- Seals the door of a vacuum chamber against a flat, smooth plastic face. 3,000 a year.
- It lives in a groove in the door: 6 mm wide at the mouth, 5.8 at the floor, 4.5 deep. The groove's inner edge follows an outline 212 wide and 242 high, with upright sides, top and bottom arched at R347 and corners of R8.
- Door latched by hand: the face is 5.5 mm from the groove's floor. It must already seal well enough for the pump to take hold, with only a few newtons of push on the door.
- Under vacuum the door settles until the gap is 4.5 mm; hard lands then carry the load. On venting it springs back.
- Vacuum inside, atmosphere outside, for days; 5 to 40 °C, water vapour.
- It comes out by hand for washing and mustn't fall out when the door is open.

The gap changes by 1 mm and the closing push is small, so a solid cord is out: it would take hundreds of newtons round a loop this long. A thin lip bends instead.

The lip stands 3.4 above its foot and tapers from 1.8 to 0.4. Free, it reaches 0.9 past the latched face, and 1.9 past the settled one. It leans outward by 3.2, so the outside air presses it against the face, harder as the vacuum deepens. When the door settles, 1.5 remains above the foot. That is 9 mm² of groove for a lip of under 4 mm², so it folds without jamming.

The foot is 3 high, with barbs 0.3 over the groove's mouth on each side. They hold it by friction, and a pull frees it.

Silicone keeps its spring when held bent for days. It is pressed as one endless loop, with no joint to leak, and the mould parts at the top of the foot, clear of the lip.

The model, in FreeCAD:

```python
"""Door gasket. A barbed foot that wedges in the groove, and a lip that leans outward so that the air presses it down.

The origin is in the middle of the face it seals against, with the door latched; the groove's floor lies at y = -5.5.
"""

import math

import FreeCAD as App
import Part
from FreeCAD import Vector

OPEN_W, OPEN_H, ARCH_R, OPEN_R = 208, 238, 345, 6
LAND_GAP, LAND_W, GROOVE_W, GROOVE_DEPTH = 1, 2, 6, 4.5
GASKET_FOOT, GASKET_BARB, LIP_X, LIP_T, LIP_TIP, LIP_LEAN, LIP_PRESS = 3, 0.3, 1.2, 1.8, 0.4, 3.2, 0.9


def opening(grow=0):
    """The door opening: upright sides between two arches."""
    side, arch_r, corner_r = OPEN_W / 2 + grow, ARCH_R + grow, OPEN_R + grow
    arch_z = OPEN_H / 2 - ARCH_R

    # The corner arc touches the arch at this angle from the z axis
    angle = math.asin((side - corner_r) / (arch_r - corner_r))
    middle = (angle + math.pi / 2) / 2
    corner_x = side - corner_r
    corner_z = arch_z + (arch_r - corner_r) * math.cos(angle)

    def corner(sign):
        """Side end, middle and arch end of an upper corner."""
        return [Vector(sign * (corner_x + corner_r * math.sin(a)), 0, corner_z + corner_r * math.cos(a))
                for a in (math.pi / 2, middle, angle)]

    right, left = corner(1), corner(-1)
    upper = [
        Part.LineSegment(Vector(side, 0, 0), right[0]).toShape(),
        Part.Arc(*right).toShape(),
        Part.Arc(right[2], Vector(0, 0, arch_z + arch_r), left[2]).toShape(),
        Part.Arc(left[2], left[1], left[0]).toShape(),
        Part.LineSegment(left[0], Vector(-side, 0, 0)).toShape(),
    ]
    lower = [edge.rotated(Vector(0, 0, 0), Vector(0, 1, 0), 180) for edge in upper]
    return Part.Wire(upper + lower)


def loop(*profile):
    """A section carried round the opening; x counts outward from the groove's inner edge."""
    points = [Vector(OPEN_W / 2 + LAND_W + x, y, 0) for x, y in profile]
    section = Part.makePolygon(points + points[:1])
    return opening(LAND_W).makePipeShell([section], True, False).removeSplitter()


floor = -LAND_GAP - GROOVE_DEPTH
top, tip = floor + GASKET_FOOT, LIP_X + LIP_LEAN

result = loop((0.1, floor), (GROOVE_W - 0.1, floor), (GROOVE_W + GASKET_BARB, top), (LIP_X + LIP_T / 2, top), (tip + LIP_TIP / 2, LIP_PRESS),
              (tip - LIP_TIP / 2, LIP_PRESS), (LIP_X - LIP_T / 2, top), (-GASKET_BARB, top))
Part.show(result)
```
